- Job: form the foot of a 500 ml filter funnel and pinch a membrane disc's rim, so no sample passes round it at 71 kPa of vacuum.
- Heights are from the upper face of the base's flange, which is 57 mm across.
- Base: a collar 54 mm outside, 50.4 mm inside and 4 mm high centres the funnel.
- Disc: 47 or 50 mm, 0.15 mm thick, loose inside the collar on a support at +2.5.
- Bowl: 0.8 mm 316 sheet, a cone at 29° to the axis. Its foot is cut square at +7, 43.0 mm inside and 44.8 mm outside.
- Clamp: two opposite pads press down at +10.7, 27 to 30.5 mm from the axis, with 22 N each. Below that they stand 61 mm apart. The pads lie at ±Y; the clamp's hinge is at +X, 37 mm from the axis, and the clamp slides off that way.
- A 40 mm prefilter must drop through.
- The funnel lifts off by hand for rinsing, ethanol and 121 °C steam.
- 2,000 a year.

Thin sheet cannot give a flat sealing face, so the bowl ends in a solid ring. It is turned from 316 hollow bar. The bowl is welded into a conical socket, and the land is lapped afterwards so that welding cannot leave it uneven.

The bore is 40.6 mm for the prefilter. The land runs from there to 49 mm across, inside the collar. A 47 mm disc pushed fully aside is still covered by 1.3 mm, counting the funnel's own play.

All the clamp's force should reach the disc. The ring therefore stands 0.7 mm clear of the flange, and its groove clears the collar's top by 0.8 mm. Over 591 mm² of a 50 mm disc, 44 N gives 0.07 MPa; tightness needs testing.

A 54.4 mm recess centres on the collar with 0.2 mm a side. At 60 mm across, the ring fits between the pads. A 1.3 mm thick lip overlaps the flange's edge round half the ring.

The part in OpenSCAD (millimetres):

```openscad
// Foot ring.

$fn = 96;

EDGE = 0.3;
LEAD_IN = 0.5;
FLANGE_D = 57;
COLLAR_D = 54;  // centres the funnel
COLLAR_H = 4;
DISC_Z = 2.5;
MEMBRANE_T = 0.15;
RING_D = 60;
RING_GAP = 0.7;
RING_TOP = 10.7;
LIP_H = 3.5;
LIP_SLANT = 45;
BORE_D = 40.6;  // the bore takes a 40 mm prefilter
LAND_D = 49;
RECESS_D = COLLAR_D + 0.4;
RECESS_Z = COLLAR_H + 0.8;
LIP_D = FLANGE_D + 0.4;
BOWL_D = 101;
BELLY_R = 125;
BELLY_Z = 90;
NECK_ANGLE = 29;
SHEET = 0.8;
BOWL_FOOT = 7;
LAND_Z = DISC_Z + MEMBRANE_T;
LIP_Z = RING_GAP - LIP_H;
LIP_RUN = LIP_H / 2 * tan(LIP_SLANT);
eps = 0.01;

// The bowl's cone, z above the base's face.
function neck_radius(z, inside = false) =
    BOWL_D / 2 - BELLY_R + (BELLY_R - (inside ? SHEET : 0)) / cos(NECK_ANGLE)
    - (BELLY_Z - z) * tan(NECK_ANGLE);

// Socket for the bowl, then the bowl's cone carried on to the bore.
function ring_inside() =
    let (throat = BOWL_FOOT - (neck_radius(BOWL_FOOT, true) - BORE_D / 2) / tan(NECK_ANGLE))
    [
        [neck_radius(RING_TOP), RING_TOP],
        [neck_radius(BOWL_FOOT), BOWL_FOOT],
        [neck_radius(BOWL_FOOT, true), BOWL_FOOT],
        [BORE_D / 2, throat]
    ];

// From the land that pinches the disc, over the recess that centres on the base's collar, to the lip.
function ring_underside() = [
    [BORE_D / 2, LAND_Z],
    [LAND_D / 2, LAND_Z],
    [LAND_D / 2, RECESS_Z],  // room for the collar
    [RECESS_D / 2, RECESS_Z],
    [RECESS_D / 2, RING_GAP + LEAD_IN],
    [RECESS_D / 2 + LEAD_IN, RING_GAP],
    [LIP_D / 2, RING_GAP],
    [LIP_D / 2, LIP_Z + EDGE],
    [LIP_D / 2 + EDGE, LIP_Z]
];

module body() {
    r = RING_D / 2;
    rotate_extrude()
        polygon(concat(ring_inside(), ring_underside(), [
            [r - EDGE, LIP_Z],
            [r, LIP_Z + EDGE],
            [r, RING_TOP - EDGE],
            [r - EDGE, RING_TOP]
        ]));
}

module ring() {
    difference() {
        body();
        // the half of the lip that faces the clamp is open
        rotate([90, 0, 0])
            linear_extrude(height = 2 * RING_D, center = true)
                polygon([
                    [-LIP_RUN - eps * tan(LIP_SLANT), LIP_Z - eps],
                    [RING_D, LIP_Z - eps],
                    [RING_D, RING_GAP],
                    [LIP_RUN, RING_GAP]
                ]);
    }
}

ring();
```
